One of the two shafts on which a test table's box tilts, this one also carries the motor's rotor and the brake: 640 N of weight and 80 N m of torque, 20 a year. Measured outward from the box's side, it locates in a 60 mm bore and is held by eight M8 threads on a 98 mm circle and a 6 mm dowel at radius 49 mm; a fixed lip of 78 mm bore surrounds it from 44 to 52 mm, two bearings of 70 mm bore with their spacer sit from 55 to 115 mm, and an M70 × 2 preload nut follows. The rotor's hub and the brake's disc, both of 55 mm bore with ways for a 16 × 10 key, fill 155 to 245 mm before an M55 × 2 locknut, a 2 mm switch cam is held on the end by two M4 × 10 screws on a 43 mm circle, at right angles to the key, and the shaft must enter from outside through a 140 mm bore.

From the flange outward each seat is smaller than the one before, so bearings, hub and brake slide on from the free end. The shaft is turned from 42CrMo4 bar that is already quenched and tempered; nothing distorts it afterwards, and journal and rotor seat are ground in one setting.

The 120 mm flange, 15 mm thick, passes the 140 mm bore and still holds the countersunk M8 heads between its edge and the neck. A spigot 6 mm long centres it in the box. The 77 mm neck leaves 0.5 mm all round inside the fixed lip and forms the bearings' shoulder.

Beyond the M70 thread the shaft drops to 66 mm, whose end is the shoulder for hub and brake. The 80 mm keyway serves both. At 80 N m the key carries 80 / 0.0275 = 2.9 kN; on the hub's 36 × 4 mm of flank that is 20 MPa.

A 5 mm hole in the neck takes a pin spanner, to hold the shaft while nuts are tightened. A 32 mm bore runs through.

The part in FreeCAD (millimetres):

```python
"""Left trunnion. Stations count outward from the middle of the box, whose side is at 235; the part's own origin is the spigot's end, at 229, with z outward."""

import math

import FreeCAD as App
import Part
from FreeCAD import Vector

THREAD_PITCH = {3: 0.5, 4: 0.7, 5: 0.8, 6: 1, 8: 1.25, 10: 1.5, 12: 1.75, 16: 2}
TAP_DRILL = {3: 2.5, 4: 3.3, 5: 4.2, 6: 5, 8: 6.8, 10: 8.5, 12: 10.2, 16: 14}
CLEARANCE = {3: 3.4, 4: 4.5, 5: 5.5, 6: 6.6, 8: 9, 10: 11}
SUNK_HEAD = 2.24  # ISO 10642, times the thread
DRILL_POINT = 0.3  # of a 118 degree drill, times its diameter
EDGE = 0.5
TURNED_PLAY = 0.04
JOURNAL_GRIP = 0.01
DOWEL_GRIP = 0.02  # a dowel's hole is reamed this much under size where it is pressed, and over where it slides
RELIEF_DEPTH, RELIEF_W = 1.6, 4.15  # behind a locknut's thread


class Screws:
    """A set of screws. Their heads bear at z = seat and look toward +z; they pass grip before they take thread."""

    def __init__(self, size, length, spots, seat, grip):
        self.size, self.length, self.spots = size, length, spots
        self.seat, self.grip = seat, grip

    def places(self, origin=0):
        return [Vector(x, y, self.seat - origin) for x, y in self.spots]


class Bearing:
    def __init__(self, bore, width):
        self.bore, self.width = bore, width


class Locknut:
    def __init__(self, thread, width):
        self.thread, self.width = thread, width


class Key:
    """DIN 6885 A, with the depth of its way in the shaft."""

    def __init__(self, width, height, length, in_shaft):
        self.width, self.height, self.length = width, height, length
        self.in_shaft = in_shaft


def polar(radius, angle):
    return radius * math.cos(math.radians(angle)), radius * math.sin(math.radians(angle))


def ring_of(count, diameter, start=0):
    return [polar(diameter / 2, start + 360 * k / count) for k in range(count)]


BOX_L = 470
BOX_SIDE = BOX_L / 2
TRUNNION_FLANGE_D, TRUNNION_FLANGE_T, TRUNNION_NECK_D = 120, 15, 77
TRUNNION_PIN_HOLE = (5, 8, 28)  # for a pin spanner: diameter, depth, distance from the box
TRUNNION_SPIGOT_D, TRUNNION_SPIGOT_L, TRUNNION_BORE = 60, 6, 32
TRUNNION_SCREWS = Screws(8, 30, ring_of(8, 98, 22.5), BOX_SIDE + TRUNNION_FLANGE_T, TRUNNION_FLANGE_T)  # ISO 10642
TRUNNION_DOWEL, TRUNNION_DOWEL_SPOT = (6, 24), (49, 0)
PITCH_BEARING, PITCH_SPACER, PITCH_BEARING_AT = Bearing(70, 20), 20, 290  # 7014
PITCH_BEARING_END = PITCH_BEARING_AT + 2 * PITCH_BEARING.width + PITCH_SPACER
NUT_55 = Locknut(55, 11)
PITCH_THREAD_END, TRUNNION_STEP_D = 366, 66
PRELOAD_NUT = Locknut(70, 15)
HUB_AT = 390
PITCH_KEY, PITCH_KEY_AT = Key(16, 10, 80, 6), 434
BRAKE_END = 480
LEFT_TRUNNION_END = BRAKE_END + NUT_55.width + 2
LIMIT_CAM_T = 2
LIMIT_CAM_SCREWS = Screws(4, 10, ring_of(2, 43, 90), LEFT_TRUNNION_END + LIMIT_CAM_T, LIMIT_CAM_T)  # ISO 7380


def radial(angle, radius, height):
    """A frame on an upright round wall: z outward."""
    outward = Vector(*polar(1, angle), 0)
    return App.Placement(Vector(*polar(radius, angle), height), App.Rotation(Vector(0, 0, 1), outward))


def stepped(start, outside, inside, edge=EDGE):
    """Half section for a revolve about Z, from station start, which is its origin. outside, inside: (diameter, up to station). Outer corners have a lead-in where there is room."""

    def stairs(steps):
        begins = [start] + [end for _, end in steps[:-1]]
        return [Vector(d / 2, 0, z - start) for (d, end), begin in zip(steps, begins) for z in (begin, end)]

    points = stairs(outside) + stairs(inside)[::-1]
    outline = []
    for a, p, b in zip(points[-1:] + points[:-1], points, points[1:] + points[:1]):
        size = min(edge, 0.45 * (p - a).Length, 0.45 * (b - p).Length)
        if p.x > 0 and size > 0.2 and (p - a).cross(b - p).y < 0:
            outline += [p + (a - p).normalize() * size, p + (b - p).normalize() * size]
        else:
            outline.append(p)
    return Part.Face(Part.makePolygon(outline + outline[:1]))


def hole_form(*outline):
    """What a drill, tap or countersink takes out: (diameter, z) from the mouth down."""
    points = [Vector(0, 0, outline[0][1])] + [Vector(d / 2, 0, z) for d, z in outline]
    if outline[-1][0]:
        points.append(Vector(0, 0, outline[-1][1]))
    face = Part.Face(Part.makePolygon(points + points[:1]))
    return face.revolve(Vector(0, 0, 0), Vector(0, 0, 1), 360)


def through_hole(d, depth):
    return hole_form((d, 0), (d, -depth))


def blind_hole(d, depth):
    """Starts 1 above its mouth, to clear a round wall."""
    return hole_form((d, 1), (d, -depth), (0, -depth - DRILL_POINT * d))


def tapped_hole(size, engaged):
    """Tapped two pitches past the screw's tip, and drilled two more."""
    pilot, thread = TAP_DRILL[size], -engaged - 2 * THREAD_PITCH[size]
    floor = thread - 2 * THREAD_PITCH[size]
    return hole_form((size, 0), (size, thread), (pilot, thread), (pilot, floor), (0, floor - DRILL_POINT * pilot))


def tapped_holes(screws, origin=0):
    """The blind threads for a set of screws."""
    hole = tapped_hole(screws.size, screws.length - screws.grip)
    return [hole.translated(place - Vector(0, 0, screws.grip)) for place in screws.places(origin)]


def clearance_holes(screws, origin=0):
    """The countersunk holes that a set of screws passes."""
    d, head = CLEARANCE[screws.size], SUNK_HEAD * screws.size
    hole = hole_form((head, 0), (d, (d - head) / 2), (d, -screws.grip))
    return [hole.translated(place) for place in screws.places(origin)]


def key_seat(key, shaft_d, middle):
    """A closed keyway on the +x side of a shaft."""
    x, r = shaft_d / 2 - key.in_shaft, key.width / 2
    low, high = middle - key.length / 2, middle + key.length / 2
    a, b = Vector(x, -r, low + r), Vector(x, r, low + r)
    c, d = Vector(x, r, high - r), Vector(x, -r, high - r)
    outline = Part.Wire([
        Part.Arc(a, Vector(x, 0, low), b).toShape(),
        Part.LineSegment(b, c).toShape(),
        Part.Arc(c, Vector(x, 0, high), d).toShape(),
        Part.LineSegment(d, a).toShape(),
    ])
    return Part.Face(outline).extrude(Vector(key.height, 0, 0))


def nut_seat(nut, seat_d, face, end):
    """Steps of a shaft: a seat that ends just short of the locknut's face, the relief, and the thread up to end."""
    return [(seat_d, face - 1), (nut.thread - 2 * RELIEF_DEPTH, face - 1 + RELIEF_W), (nut.thread, end)]


TRUNNION_AT = BOX_SIDE - TRUNNION_SPIGOT_L


def trunnion(tail, inside):
    """Spigot, flange, neck, journal and locknut thread, then its own tail. The origin is the spigot's end."""
    outside = [(TRUNNION_SPIGOT_D - TURNED_PLAY / 2, BOX_SIDE), (TRUNNION_FLANGE_D, BOX_SIDE + TRUNNION_FLANGE_T), (TRUNNION_NECK_D, PITCH_BEARING_AT),
               *nut_seat(PRELOAD_NUT, PITCH_BEARING.bore + JOURNAL_GRIP, PITCH_BEARING_END, PITCH_THREAD_END), *tail]
    body = stepped(TRUNNION_AT, outside, inside).revolve(Vector(0, 0, 0), Vector(0, 0, 1), 360)
    holes = clearance_holes(TRUNNION_SCREWS, TRUNNION_AT)
    dowel_hole = through_hole(TRUNNION_DOWEL[0] + DOWEL_GRIP, TRUNNION_FLANGE_T)
    holes.append(dowel_hole.translated(Vector(*TRUNNION_DOWEL_SPOT, TRUNNION_SPIGOT_L + TRUNNION_FLANGE_T)))
    pin_frame = radial(90, TRUNNION_NECK_D / 2, TRUNNION_SPIGOT_L + TRUNNION_PIN_HOLE[2])
    holes.append(blind_hole(*TRUNNION_PIN_HOLE[:2]).transformed(pin_frame.toMatrix()))
    for hole in holes:
        body = body.cut(hole)
    return body


tail = [(TRUNNION_STEP_D, HUB_AT), *nut_seat(NUT_55, NUT_55.thread - TURNED_PLAY, BRAKE_END, LEFT_TRUNNION_END)]
shaft = trunnion(tail, [(TRUNNION_BORE, LEFT_TRUNNION_END)])
shaft = shaft.cut(key_seat(PITCH_KEY, NUT_55.thread, PITCH_KEY_AT - TRUNNION_AT))
for hole in tapped_holes(LIMIT_CAM_SCREWS, TRUNNION_AT):
    shaft = shaft.cut(hole)

result = shaft
Part.show(result)
```
